A battery-powered grease dispenser hangs on the front edge of a robot carriage, in range of weld spatter. Please design its cover.

Datum: the carriage's vertical edge face, at its top, on the dispenser's centre line.

- The edge face is 24 mm high. It has M6 threads 190 mm to either side, 12 mm below the top.
- The dispenser is 200 mm long and stands 42 mm out. It reaches from 8 to 108 mm below the top. Its ears extend to 120 mm either side.
- Its outlets leave backward, under the carriage, and must stay free.
- To the left an apron ends 210 mm from the centre line; to the right the carriage ends at 235 mm.

The cover comes off to change the cell. It bears no load except knocks. Quantity: 200 a year.

Only the back has to stay open, for the outlets, so a five-sided box will do. At 200 a year I don't want a press tool or welded corners: one laser-cut blank of 2 mm DC01 folds into the whole box and is then powder-coated.

The box is 350 × 140 mm between sheet centres and 56 mm deep outside, which leaves 12 mm in front of the dispenser. Its ends turn outward into feet that reach 201 mm from the centre line, 9 mm short of the apron. One 6.6 mm hole in each foot meets the carriage's threads, so two screws free the cover.

The top and bottom walls fold down separately from the end walls. Each of the front's bends stops 5 mm short of the corner, so the bends never run into each other. Walls as short as their bends would leave a slot 5.7 mm wide down each corner, through which spatter can reach the dispenser. Past the bends the walls are therefore wider, top and bottom 352 mm and the ends with their feet 136 mm, so that top and bottom cover the ends' edges with a gap of 1 mm. Top and bottom are folded first, and the ends then swing in between them. The short bends leave a hole 4 mm square at each of the four front corners; these are filled with heat-resistant sealant after coating.

The model, in OpenSCAD:

```openscad
// Oiler cover. The origin lies in the plane of the carriage's edge face, 70 mm below its top; y points up and z away from the carriage.

$fn = 96;
eps = 0.01;

deck_t = 24;
long = 350;
wide = 140;
high = 55;
t = 2;
foot = 26;
screw_clearance = 6.6;  // M6

function bend_radius(t) = t < 3 ? t : 1.5 * t;

corner = bend_radius(t) + 1.5 * t;
flat = high - bend_radius(t) - t / 2;  // the height at which the walls leave the front's bends

function unit(v) = v / norm(v);
function normal(v) = [-v.y, v.x];

// The arc that rounds corner b between a and c, shifted by d to the left of the path.
function bend(a, b, c, r, d) =
    let (
        u = unit(b - a),
        v = unit(c - b),
        turn = atan2(u.x * v.y - u.y * v.x, u * v),
        start = atan2(u.y, u.x),
        side = sign(turn),
        centre = b - u * r * tan(abs(turn) / 2) + normal(u) * side * r,
        steps = ceil($fn * abs(turn) / 360)
    )
    [for (i = [0 : steps])
        let (angle = start + turn * i / steps)
        centre + (d - side * r) * [-sin(angle), cos(angle)]];

// One face of the bent sheet, at d to the left of its middle.
function sheet_face(points, r, d) =
    let (n = len(points) - 1)
    concat(
        [points[0] + d * normal(unit(points[1] - points[0]))],
        [for (i = [1 : n - 1])
            for (p = bend(points[i - 1], points[i], points[i + 1], r, d)) p],
        [points[n] + d * normal(unit(points[n] - points[n - 1]))]
    );

// The section of bent sheet whose middle runs through points.
module strip(points, t) {
    r = bend_radius(t) + t / 2;
    left = sheet_face(points, r, t / 2);
    right = sheet_face(points, r, -t / 2);
    polygon(concat(left, [for (i = [len(right) - 1 : -1 : 0]) right[i]]));
}

// A hood along x: its walls are wall_width wide up to flat, its bends and top only top_width.
module hood(points, wall_width, top_width) {
    difference() {
        rotate([90, 0, 0])
            linear_extrude(wall_width, center = true)
                strip(points, t);
        for (s = [0, 1])
            mirror([0, s, 0])
                translate([-long, top_width / 2, flat])
                    cube([2 * long, wide, high]);
    }
}

difference() {
    // A box folded from one blank: a hat along x, with two sides turned down from its top.
    // Below the bends the walls are wider: top and bottom cover the edges of the ends. Sealant fills the holes beside the bends.
    union() {
        hood([
            [-long / 2 - foot, t / 2],
            [-long / 2, t / 2],
            [-long / 2, high],
            [long / 2, high],
            [long / 2, t / 2],
            [long / 2 + foot, t / 2]
        ], wide - 2 * t, wide - 2 * corner);

        rotate([0, 0, 90])
            hood([
                [-wide / 2, 1],
                [-wide / 2, high],
                [wide / 2, high],
                [wide / 2, 1]
            ], long + t, long - 2 * corner);
    }

    // Oiler cover screws
    for (s = [-1, 1])
        translate([s * (long / 2 + 15), wide / 2 - deck_t / 2, -eps])
            cylinder(d = screw_clearance, h = t + 2 * eps);
}
```
